The angle encoder on a robot's tilt axis sits exposed on the outside of its bearing stand. It needs protection from dust and knocks.

Datum: encoder axis on the stand's outer face; x to the rear, y up, z outward. The encoder has a flange 43 square and a body 34 across, and is 17 long, with two M3 threads in its end at x ±13. The stand's face extends 26 to front and rear, at least 26 above the axis and 40 below it. A window 32 wide, in the middle, cuts the face away from 24 below the axis downward.

The lead, 2 mm thick, has to turn back inward, past the stand's front edge at x −26. It leaves through a rubber sleeve that fits a 5 mm hole and has an 11 mm flange on the inner side. Don't bend it tighter than a 6 mm radius.

Other parts of the head sweep round the axis at radius 55. One per robot, 200 a year.

At 200 a year a mould or die wouldn't pay for a cap this small, so it is milled from 6061 from its open side and anodised.

The cap is 52 square and 20 deep, flush with the stand's front and rear edges. Its room, 46 square and 17 deep, clears the flange by 1.5 all round and ends level with the encoder, so two M3 screws through the 3 mm end wall pull it up firmly.

The lead needs a way out that the stand doesn't cover. A step reaches forward to x −38, with a 5 mm hole at x −32, y −15. There the sleeve's 11 mm flange stands 0.5 clear of the stand's edge. A slot 4 wide and 11.5 deep leads from the room to that hole, so the lead turns round inside the step. Beside the sleeve's flange a slit of about 0.5 × 4 mm stays open to dust.

The step runs from y −9 down to −32. Its far corner is 50 from the axis, inside the sweep.

The part in CadQuery (millimetres):

```python
"""Encoder cover."""

import cadquery as cq

CLEAR = {2.5: 2.9, 3: 3.4, 4: 4.5, 5: 5.5, 6: 6.6}
STAND_HALF = 26
STEPPER = 42
COVER_SCREW_SPAN = 26
ENCODER_COVER_L = 20
ENCODER_L = 17
COVER_STEP = (38, -32, -9)  # the encoder cover's step: its front, its bottom and its top
ENCODER_PORT = (-32, -15)
ENCODER_PORT_D = 5
ENCODER_WAY = (4, 11.5)


def prism(points, height):
    """Extrudes corners (u, v, radius) from the XY plane."""
    body = cq.Workplane("XY").polyline([p[:2] for p in points]).close().extrude(height)
    for u, v, r in points:
        corner = cq.selectors.NearestToPointSelector((u, v, height / 2))
        body = body.edges("|Z").edges(corner).fillet(r)
    return body


def make_encoder_cover():
    """Its x runs backward. The encoder's lead turns in the step and leaves it inward, past the stand's edge."""
    room, (front, bottom, top), (width, depth) = STEPPER / 2 + 2, COVER_STEP, ENCODER_WAY
    body = prism(
        [
            (-front, bottom, 2),
            (-room, bottom, 2),
            (-room + 6, -STAND_HALF, 4.5),
            (STAND_HALF, -STAND_HALF, 3),
            (STAND_HALF, STAND_HALF, 3),
            (-STAND_HALF, STAND_HALF, 3),
            (-STAND_HALF, top, 4.5),
            (-front, top, 2),
        ],
        ENCODER_COVER_L,
    )
    pocket = cq.Workplane("XY").rect(2 * room, 2 * room).extrude(ENCODER_L).edges("|Z").fillet(4.5)
    way = (
        cq.Workplane("XY")
        .center(ENCODER_PORT[0] / 2, ENCODER_PORT[1])
        .rect(-ENCODER_PORT[0], width)
        .extrude(depth)
    )
    port = cq.Workplane("XY").center(*ENCODER_PORT).circle(ENCODER_PORT_D / 2).extrude(depth)
    screws = (
        cq.Workplane("XY")
        .rarray(COVER_SCREW_SPAN, 1, 2, 1)
        .circle(CLEAR[3] / 2)
        .extrude(ENCODER_COVER_L)
    )
    return body.cut(pocket).cut(way).cut(port).cut(screws)


result = make_encoder_cover()
```
